Needed: the hub on which a robot's wheel arm rocks, 240 a year. The arm is a 10 mm steel plate, cut out to suit the hub, which stands square to it and equally on both sides.

- It turns by about 1.5° either way on a fixed 25 mm pin, in two bought dry bushes. These are 28 mm outside and 20 mm long, with a flange 35 mm across and 1.5 mm thick.
- The pin's supports leave 74 mm between their faces, bush flanges included.
- The pin carries 3.3 kN. Drive wheel and castor bear on the floor beside the arm and add a tilting moment of up to 120 N m.
- The pin must end up parallel to the wheel's axle.
- Floor dust and splashes reach it; nobody will grease it.

The tilting moment decides the length. At 70 mm the hub fills the gap, with 0.5 mm free at each flange, and the bushes' middles are 50 mm apart. Tilting then adds 120/0.05 = 2.4 kN to a bush that already carries half of 3.3 kN. Together that is 4.1 kN on 25 × 20 mm, or 8 MPa.

The hub is turned from S355 hollow bar, 44.9 mm outside, and welded into the arm. A wall of 8.45 mm is left round the bushes.

Welding would pull finished seats out of round and out of line. So the bore is drilled out and reamed to 28 mm afterwards, in a jig that locates on the axle's seat. Tapered mouths, 31.4 mm wide, lead the bushes in. They are 1.7 mm deep at 45°, to clear the radius of about 1 mm under a bush's flange. In mouths only 0.5 mm deep, the flanges would ride on the edge and use up the 0.5 mm free at each.

The part in FreeCAD (millimetres):

```python
"""Pivot boss. The seats of its bushes are reamed once it is welded into the arm."""

import FreeCAD as App
import Part
from FreeCAD import Vector

BOSS_D = 45
BOSS_L = 70
BUSH_D = 28


def turned(*profile):
    """A round body from its half section, as (diameter, z)."""
    points = [Vector(d / 2, 0, z) for d, z in profile]
    face = Part.Face(Part.makePolygon(points + points[:1]))
    return face.revolve(Vector(0, 0, 0), Vector(0, 0, 1), 360)


bore = BUSH_D

d, mouth = BOSS_D - 0.1, BUSH_D + 3.4  # the mouths clear the radius under the bushes' flanges
lead_in = (mouth - bore) / 2

result = turned((mouth, 0), (d - 1, 0), (d, 0.5), (d, BOSS_L - 0.5), (d - 1, BOSS_L), (mouth, BOSS_L), (bore, BOSS_L - lead_in), (bore, lead_in))
Part.show(result)
```
